A servo's upper cover closes the gear case, holds the output shaft and the upper ends of three arbors, and hangs the servo in its bracket, which has a 41 x 21 mm opening and M3 threads on 48 x 10 mm. Measured from the centre of the 40 x 20 mm case and its underside, the cover sits on the body at z = 18.6, over two 2 mm dowels at (-16.5, 0) and (3.2, 6.7); the 6 mm output shaft leaves at (10.5, 0) through a 6 x 10 x 2.5 mm bearing with its underside at z = 22.1, and the horn turns above z = 26.5; arbors at (-6.33, 3.52), (-6.72, -2.77) and (0.80, -1.36) end in a 5 x 1.5 mm ball bearing and in bushes of 3 and 4.5 mm, above wheels that reach z = 22.05. The output bearing pushes sideways with up to 240 N, four M1.6 screws on 35.6 x 15.6 mm clamp the case, rain must stay out, and 1,500 a year are wanted.

The horn's load enters at the output bearing and leaves at the bracket, so seat and ears are one piece of 6061-T6, milled from bar and anodised. The ears are 2.4 mm thick, with their undersides level with the seam. Their 4 mm holes open to the ends through 2.5 mm slots, too narrow for an M3 screw to slip out.

Bearing seats, bush seats and dowel holes are cut from below in one set-up, which keeps the shafts upright and at their distances. The roof is 1.9 mm thick and still has 0.5 mm over the deepest arbor seat.

An 11.8 mm boss, 2 mm high, gives room for the top of the output bearing and, above it, a closed gland 6.95 mm across and 0.8 mm high for a shaft ring. The seam's O-ring groove runs inside the screws, since only 1.3 mm of wall lies outside them. The screw heads sink into counterbores.

CAD program (build123d, mm):

```python
"""Gear cover."""

from math import acos, atan2, cos, degrees, dist, radians, sin, tan
from build123d import *

def polar(centre, radius, angle):
    return (centre[0] + radius * cos(radians(angle)), centre[1] + radius * sin(radians(angle)))


def bearing_to(a, b):
    return degrees(atan2(b[1] - a[1], b[0] - a[0]))


LENGTH, WIDTH, CORNER_R = 40, 20, 2
HIGH_SEAM = 18.6
TOP = 24.3
EDGE_CHAMFER, SEAM_CHAMFER, ROOT_R = 0.3, 0.1, 0.2
LEAD_IN = 0.15
OUTPUT = (10.5, 0)
BOSS_D, BOSS_TOP = 11.8, TOP + 2
EAR_SPAN, EAR_TOP = 53.6, HIGH_SEAM + 2.4
EAR_PITCH, EAR_HOLE_D, EAR_SLOT_W = (48.4, 10), 4, 2.5
EAR_HOLES = [(a * EAR_PITCH[0] / 2, b * EAR_PITCH[1] / 2) for a in (1, -1) for b in (1, -1)]
SCREW_CLEAR_D = 1.8
CASE_SCREW_GRID, COUNTERBORE_D, HEAD_SEAT = (35.6, 15.6), 3.3, TOP - 1.65
CASE_SCREWS = [(a * CASE_SCREW_GRID[0] / 2, b * CASE_SCREW_GRID[1] / 2) for a in (1, -1) for b in (1, -1)]
STAGES = {1: (0.3, 8, 31, 0.5), 2: (0.3, 9, 33, 0.45), 3: (0.3, 10, 41, 0.4), 4: (0.4, 11, 38, 0.4)}
CENTRES = {k: m * (small + large) / 2 for k, (m, small, large, _) in STAGES.items()}
WHEEL_D = {k: m * (large + 2 - 2 * shift) for k, (m, _, large, shift) in STAGES.items()}
WHEEL_Z = {1: (17.25, 18.25), 2: (20.85, 22.05), 3: (18.45, 20.65), 4: (13.75, 18.25)}
MOTOR, ARBOR_1_ANGLE, ARBOR_3_ANGLE = (-11, 0), 37, 188
AXES = {0: MOTOR, 1: polar(MOTOR, CENTRES[1], ARBOR_1_ANGLE), 3: polar(OUTPUT, CENTRES[4], ARBOR_3_ANGLE), 4: OUTPUT}
SPAN_1_3 = dist(AXES[1], AXES[3])
ANGLE_AT_3 = degrees(acos((SPAN_1_3**2 + CENTRES[3] ** 2 - CENTRES[2] ** 2) / (2 * SPAN_1_3 * CENTRES[3])))
AXES[2] = polar(AXES[3], CENTRES[3], bearing_to(AXES[3], AXES[1]) + ANGLE_AT_3)
GEAR_GAP = 0.2
RELIEF_H = 0.1
RING_PRESS = 0.01
ROOF = 22.4
ROOF_R = 3.7
WHEEL_ROOM_D, WHEEL_ROOM_Z = WHEEL_D[3] + 2 * GEAR_GAP, (WHEEL_Z[3][0] - GEAR_GAP, WHEEL_Z[3][1] + GEAR_GAP)
SMALL_BUSH = (2, 3, 3.6, 1)
LARGE_BUSH = (3, 4.5, 5.2, 1.2)
FLANGE_T = 0.2
UPPER_BUSH = {2: SMALL_BUSH, 3: LARGE_BUSH}
BUSH_RELIEF = 0.2
ROOF_BEARING = (2, 5, 1.5, 0.8, 7)
RING_SHOULDER = 0.4
ROOF_BEARING_Z = ROOF - FLANGE_T
OUTPUT_BEARING, BEARING_RELIEF_D, BEARING_ENTRY_D, BEARING_LEAD_IN = (6, 10, 2.5, 1.2, 11), 8.4, 11, 0.3  # MR106
BEARING_BORE, BEARING_D, BEARING_W = OUTPUT_BEARING[:3]
BEARING_SEAT_D = BEARING_D - RING_PRESS
UPPER_BEARING_Z = 22.1
SEAL_PATH = (38.1, 18, 8.55)  # length, width and corner radius: it runs inside the case screws
GROOVE_W = 1
GROOVE_DEPTH = 0.6
GLAND_D = 6.95
GLAND_H = 0.8
GLAND_Z = 25.05
LIP_BORE = 6.1
DOWELS = [(-16.5, 0), (3.2, 6.7)]
DOWEL_D = 2
DOWEL_HOLE_DEPTH = 2.8
DOWEL_SLIDE_D = DOWEL_D + 0.01
UP = (Align.CENTER, Align.CENTER, Align.MIN)


def level(z):
    return Plane.XY.offset(z)


def rods(places, d, z0, z1):
    """Upright cylinders, to be given to add()."""
    return [Pos(x, y, z0) * Solid.make_cylinder(d / 2, z1 - z0) for x, y in places]


def drilled(d, depth, core_d=None, core_depth=None, lead_in=0.0, point=118):
    """A blind hole along +z from its mouth: lead-in, full diameter, core hole, drill point."""
    core_d, core_depth = core_d or d, core_depth or depth
    side = [(d / 2 + lead_in, 0), (d / 2, lead_in), (d / 2, depth), (core_d / 2, depth), (core_d / 2, core_depth)]
    return turned([(0, 0), *side, (0, core_depth + core_d / 2 / tan(radians(point / 2)))])


def turned(points):
    """The solid that a half section (radius, height) sweeps about z."""
    with BuildPart(mode=Mode.PRIVATE) as solid:
        with BuildSketch(Plane.XZ):
            Polygon(*dict.fromkeys((round(r, 6), round(z, 6)) for r, z in points), align=None)
        revolve(axis=Axis.Z)
    return solid.part


def seats(places, d, mouth, floor, lead_in):
    """Bores from the height mouth to the height floor, chamfered at the mouth."""
    into = lead_in if floor > mouth else -lead_in
    bore = turned([(0, mouth), (d / 2 + lead_in, mouth), (d / 2, mouth + into), (d / 2, floor), (0, floor)])
    return [Pos(x, y) * bore for x, y in places]


def hull(*circles):
    """The outline that a band takes round circles (centre, radius), listed anticlockwise."""
    pairs = list(zip(circles, circles[1:] + circles[:1]))
    normals = [bearing_to(a, b) - degrees(acos((ra - rb) / dist(a, b))) for (a, ra), (b, rb) in pairs]
    with BuildSketch(mode=Mode.PRIVATE) as outline:
        with BuildLine():
            for ((a, ra), (b, rb)), before, after in zip(pairs, normals[-1:] + normals, normals):
                CenterArc(a, ra, before, (after - before) % 360)
                Line(polar(a, ra, after), polar(b, rb, after))
        make_face()
    return outline.sketch


def track(inset):
    """The seal's path, drawn in by inset: length, width, corner radius."""
    return SEAL_PATH[0] - 2 * inset, SEAL_PATH[1] - 2 * inset, SEAL_PATH[2] - inset


def groove_outline():
    with BuildSketch(mode=Mode.PRIVATE) as outline:
        RectangleRounded(*track(-GROOVE_W / 2))
        RectangleRounded(*track(GROOVE_W / 2), mode=Mode.SUBTRACT)
    return outline.sketch


def roof_outline():
    """The gear cover's pocket for the second stage and the arbors' upper ends."""
    return hull((AXES[3], ROOF_R), (AXES[1], ROOF_R), (AXES[2], WHEEL_D[2] / 2 + GEAR_GAP))


def prism(outline, z0, z1):
    with BuildPart(mode=Mode.PRIVATE) as solid:
        extrude(level(z0) * outline, amount=z1 - z0, dir=(0, 0, 1))
    return solid.part


with BuildPart(mode=Mode.PRIVATE) as ears:
    with BuildSketch(level(HIGH_SEAM)):
        RectangleRounded(EAR_SPAN, WIDTH, CORNER_R)
    extrude(amount=BOSS_TOP - HIGH_SEAM)
    chamfer(ears.edges().group_by(Axis.Z)[0], SEAM_CHAMFER)
with BuildPart() as cover:
    # The crown is blended into an oversize plate, which is then trimmed to the ears
    with BuildSketch(level(HIGH_SEAM)):
        Rectangle(EAR_SPAN + 2, WIDTH + 2)
    extrude(amount=EAR_TOP - HIGH_SEAM)
    with BuildSketch(level(EAR_TOP)):
        RectangleRounded(LENGTH, WIDTH, CORNER_R)
    extrude(amount=TOP - EAR_TOP)
    fillet(cover.faces().filter_by(Plane.XY).sort_by(Axis.Z)[1].inner_wires()[0].edges(), ROOT_R)
    chamfer(cover.edges().group_by(Axis.Z)[-1], EDGE_CHAMFER)
    add(ears.part, mode=Mode.INTERSECT)
    with Locations((*OUTPUT, TOP)):
        Cylinder(BOSS_D / 2, BOSS_TOP - TOP, align=UP)
    rims = cover.edges().filter_by(GeomType.CIRCLE).filter_by(lambda e: abs(e.radius - BOSS_D / 2) < 0.01).sort_by(Axis.Z)
    fillet(rims[0], ROOT_R)
    chamfer(cover.edges().group_by(Axis.Z)[-1], EDGE_CHAMFER)
    with BuildSketch(level(HIGH_SEAM)):
        with Locations(*EAR_HOLES):
            Circle(EAR_HOLE_D / 2)
        with Locations(*[(x * (EAR_SPAN / EAR_PITCH[0]), y) for x, y in EAR_HOLES]):
            Rectangle(EAR_SPAN - EAR_PITCH[0], EAR_SLOT_W)
    extrude(amount=EAR_TOP - HIGH_SEAM, mode=Mode.SUBTRACT)
    add(rods(CASE_SCREWS, SCREW_CLEAR_D, HIGH_SEAM, TOP), mode=Mode.SUBTRACT)
    add(rods(CASE_SCREWS, COUNTERBORE_D, HEAD_SEAT, TOP), mode=Mode.SUBTRACT)
    # Underside
    add(prism(groove_outline(), HIGH_SEAM, HIGH_SEAM + GROOVE_DEPTH), mode=Mode.SUBTRACT)
    add(prism(roof_outline(), HIGH_SEAM, ROOF), mode=Mode.SUBTRACT)
    add(rods([AXES[3]], WHEEL_ROOM_D, HIGH_SEAM, WHEEL_ROOM_Z[1]), mode=Mode.SUBTRACT)
    for k, (_, outside, _, length) in UPPER_BUSH.items():
        add(seats([AXES[k]], outside, ROOF, ROOF + length + BUSH_RELIEF, LEAD_IN), mode=Mode.SUBTRACT)
    _, outside, width, *_ = ROOF_BEARING
    add(seats([AXES[1]], outside - RING_PRESS, ROOF, ROOF_BEARING_Z + width, LEAD_IN), mode=Mode.SUBTRACT)
    add(rods([AXES[1]], outside - 2 * RING_SHOULDER, ROOF, ROOF_BEARING_Z + width + RELIEF_H), mode=Mode.SUBTRACT)
    add(rods([OUTPUT], BEARING_ENTRY_D, HIGH_SEAM, UPPER_BEARING_Z), mode=Mode.SUBTRACT)
    add(seats([OUTPUT], BEARING_SEAT_D, UPPER_BEARING_Z, UPPER_BEARING_Z + BEARING_W, BEARING_LEAD_IN), mode=Mode.SUBTRACT)
    add(rods([OUTPUT], BEARING_RELIEF_D, UPPER_BEARING_Z, UPPER_BEARING_Z + BEARING_W + RELIEF_H), mode=Mode.SUBTRACT)
    add(rods([OUTPUT], GLAND_D, GLAND_Z, GLAND_Z + GLAND_H), mode=Mode.SUBTRACT)
    add(rods([OUTPUT], LIP_BORE, UPPER_BEARING_Z, BOSS_TOP), mode=Mode.SUBTRACT)
    add([Pos(*p, HIGH_SEAM) * drilled(DOWEL_SLIDE_D, DOWEL_HOLE_DEPTH, lead_in=LEAD_IN) for p in DOWELS], mode=Mode.SUBTRACT)

result = cover.part
```
